The lower outer wall of a driverless pallet truck's body, which meets door frames and pallets at up to 1.5 m/s. Heights are from the ground; x = 0 is the body's rear face, and the front is at negative x.

- Joins a floor plate whose top is at 178, and rear walls at x -8 to 0 on both sides.
- A plastic hood starts at height 180 and ends at x -120. Behind that, the left side is closed up to a deck edge just above 653. The right side stays open above 236, for the battery.
- A flat contact panel, 152 x 74, sits in the middle of the front at height 108.
- A 30 mm shaft with a 37 mm washer is drawn out sideways at x -60, height 85.
- Ground clearance at least 30; body at most 950 wide.
- 300 a year.

One plate can go round the whole front, so there is no seam where the truck gets hit. I take 8 mm S235, laser-cut flat and rolled. Rolling wants large radii: inside, 192 mm at the corners and 992 mm where the front eases into its flat middle. Between those last two bends about 190 mm stays flat, enough for the 152 mm contact panel, whose opening is 153 x 75.

The plate stands 35 mm off the ground. Its front stops at 178, level with the floor plate, which leaves a 2 mm seam under the hood. Behind x -118 the left side runs on up to 653 as a side panel, in the same piece. The right side stops at 236, so the battery's way out is clear.

A 38 mm hole in each side lets the shaft out with its 37 mm washer on. A 20 x 10 slot low in each side and some 6 mm holes complete the piece; the small holes in the bends are drilled after rolling, which would pull them oval.

The part in FreeCAD (millimetres):

```python
"""Skirt. One rolled plate: the skirt, the left side panel, and the foot of the right one."""

import math

import FreeCAD as App
import Part
from FreeCAD import Vector

HALF, NOSE, CORNER_X, NOSE_FLAT = 415, -420, -395, 140
SKIRT_T, SKIRT_Z, SKIRT_TOP, CORNER_R, NOSE_R = 8, 35, 178, 192, 992
PANEL_X, PANEL_TOP = -118, 653
DECK_Z = 690
PANEL_HOLES, NOSE_HOLES, HOLE_Z = [(-44, 282), (-26, 50), (-190, 50)], (-264, 0, 264), 50
DRAIN_X, ACCESS_D = -141, 38
CARRIER_W = 152
CARRIER_H = 74
CARRIER_Z = 108
SHELF_Z = 266
ANCHOR_H = 30
HATCH_Z = SHELF_Z - ANCHOR_H  # above it the right side panel is the battery's hatch
SHAFT = (-60, 85)


def outline(points):
    """A polygon; a third number rounds that corner."""
    at = [Vector(p[0], p[1], 0) for p in points]
    corners = []
    for i, point in enumerate(points):
        p = at[i]
        if len(point) == 3:
            r = point[2]
            a = (at[i - 1] - p).normalize()
            b = (at[(i + 1) % len(at)] - p).normalize()
            half = a.getAngle(b) / 2
            reach = r / math.tan(half)
            middle = p + (a + b).normalize() * (r / math.sin(half) - r)
            corners.append((p + a * reach, middle, p + b * reach))
        else:
            corners.append((p,))
    edges = []
    for corner, following in zip(corners, corners[1:] + corners[:1]):
        if len(corner) == 3:
            edges.append(Part.Arc(*corner).toShape())
        edges.append(Part.LineSegment(corner[-1], following[0]).toShape())
    return Part.Face(Part.Wire(edges))


def both_sides(points):
    """Half an outline and its mirror image about the first axis."""
    return [*points, *[(p[0], -p[1], *p[2:]) for p in points[::-1]]]


def folded(points, thickness):
    """The section of a sheet that lies to the left of a line; a third number is the inside radius of a bend."""
    at = [Vector(p[0], p[1], 0) for p in points]
    run = [(b - a).normalize() for a, b in zip(at, at[1:])]
    near, far = [], []
    for point, p, a, b in zip(points, at, [run[0], *run], [*run, run[-1]]):
        q = p + Vector(-a.y - b.y, a.x + b.x, 0) * (thickness / (1 + a.dot(b)))
        outside = thickness * (a.cross(b).z > 0)
        near.append((p.x, p.y, *[r + outside for r in point[2:]]))
        far.append((q.x, q.y, *[r + thickness - outside for r in point[2:]]))
    return outline(near + far[::-1])


def block(x0, x1, y0, y1, z0, z1):
    return Part.makeBox(x1 - x0, y1 - y0, z1 - z0, Vector(x0, y0, z0))


def cross_hole(x, z, radius):
    return Part.makeCylinder(radius, 2 * HALF, Vector(x, -HALF, z), Vector(0, 1, 0))


def slot(x, z, length, width):
    """A slot along x, cut through both sides."""
    r, h = width / 2, (length - width) / 2
    y = -HALF
    a, b = Vector(x - h, y, z - r), Vector(x + h, y, z - r)
    c, d = Vector(x + h, y, z + r), Vector(x - h, y, z + r)
    wire = Part.Wire([
        Part.LineSegment(a, b).toShape(),
        Part.Arc(b, Vector(x + h + r, y, z), c).toShape(),
        Part.LineSegment(c, d).toShape(),
        Part.Arc(d, Vector(x - h - r, y, z), a).toShape(),
    ])
    return Part.Face(wire).extrude(Vector(0, 2 * HALF, 0))


skirt_line = [(0, HALF), (CORNER_X, HALF, CORNER_R), (NOSE, NOSE_FLAT, NOSE_R)]

section = folded(both_sides(skirt_line), SKIRT_T).translated(Vector(0, 0, SKIRT_Z))
skirt = section.extrude(Vector(0, 0, PANEL_TOP - SKIRT_Z))
skirt = skirt.cut(block(2 * NOSE, PANEL_X, -2 * HALF, 2 * HALF, SKIRT_TOP, DECK_Z))
skirt = skirt.cut(block(PANEL_X, 0, 0, 2 * HALF, HATCH_Z, DECK_Z))

skirt = skirt.cut(cross_hole(*SHAFT, ACCESS_D / 2))  # the cross shaft is drawn out through it
for x, z in PANEL_HOLES:
    skirt = skirt.cut(cross_hole(x, z, 3))
skirt = skirt.cut(slot(DRAIN_X, HOLE_Z, 20, 10))

width, height = CARRIER_W + 1, CARRIER_H + 1
carrier = block(NOSE, NOSE + 3 * SKIRT_T, -width / 2, width / 2, CARRIER_Z - height / 2, CARRIER_Z + height / 2)
carrier = carrier.makeFillet(4.5, [e for e in carrier.Edges if e.BoundBox.XLength > SKIRT_T])
skirt = skirt.cut(carrier)
for y in NOSE_HOLES:
    skirt = skirt.cut(Part.makeCylinder(3, 3 * SKIRT_T, Vector(NOSE, y, HOLE_Z), Vector(1, 0, 0)))

result = skirt.removeSplitter()
Part.show(result)
```
